Small road wheels run in welded forks under a tracked carrier. Each turns on a fixed 15 mm axle that is put through from one side and held by an M12 nut and washer on the other. Design the piece between the outboard wheel bearing and that washer.

Measure from the bearing's outer face. The fork's outer plate lies from 12 to 17 mm and has a 20.2 mm hole on the axle's line. Welding can leave the plate a few tenths of a millimetre off. The nut must clamp the bearing's inner ring and never squeeze the fork. That ring's face ends at 21.4 mm diameter. Plan on 10 kN of clamp. The piece also carries the axle's outer end in the plate, with knocks of up to 1.2 kN on the wheel.

Mud and water get everywhere. Eight to a machine makes 800 a year.

The clamp has to pass through the plate without touching it, so the spacer slides in the plate's hole. It is 17.5 mm long and ends 0.5 mm outside the plate. The washer therefore lands on the spacer, and a fork welded slightly wide or narrow is neither pulled in nor pushed apart.

The outside is 20 mm: 0.2 mm of play in the hole, and inside the 21.4 mm limit of the bearing's ring. The bore is 15.2 mm, to slip over the axle. The edges are broken by 0.3 mm.

S235 turned to length is enough, zinc-plated so that it still slides out after a winter. The end face, from 15.8 to 19.4 mm diameter, has 100 mm². At 10 kN that is 100 MPa. The full preload of a strong M12 would crush it, so the nut needs a torque limit.

The part in CadQuery (millimetres):

```python
"""Outer spacer."""

import cadquery as cq

TRACK_X = 320
WHEEL_W = 88
WHEEL_X = TRACK_X - WHEEL_W / 2
BEARING_IN = 10
BEARINGS_TO = WHEEL_X + WHEEL_W - BEARING_IN
SPACER_D = 20
SPACER_BORE = 15.2
SPACER_EDGE = 0.3
BOGIE_T = 5
BOGIE_GAP = 2
BOGIE_XS = (WHEEL_X - BOGIE_GAP - BOGIE_T, WHEEL_X + WHEEL_W + BOGIE_GAP)
BOGIE_NUT_X = BOGIE_XS[1] + BOGIE_T + 0.5
OUTER_SPACER_L = BOGIE_NUT_X - BEARINGS_TO
bore = SPACER_BORE
outside = SPACER_D
length = OUTER_SPACER_L
edge = SPACER_EDGE

result = (
    cq.Workplane("XY")
    .circle(outside / 2)
    .circle(bore / 2)
    .extrude(length)
    .edges("%CIRCLE")
    .chamfer(edge)
)
```
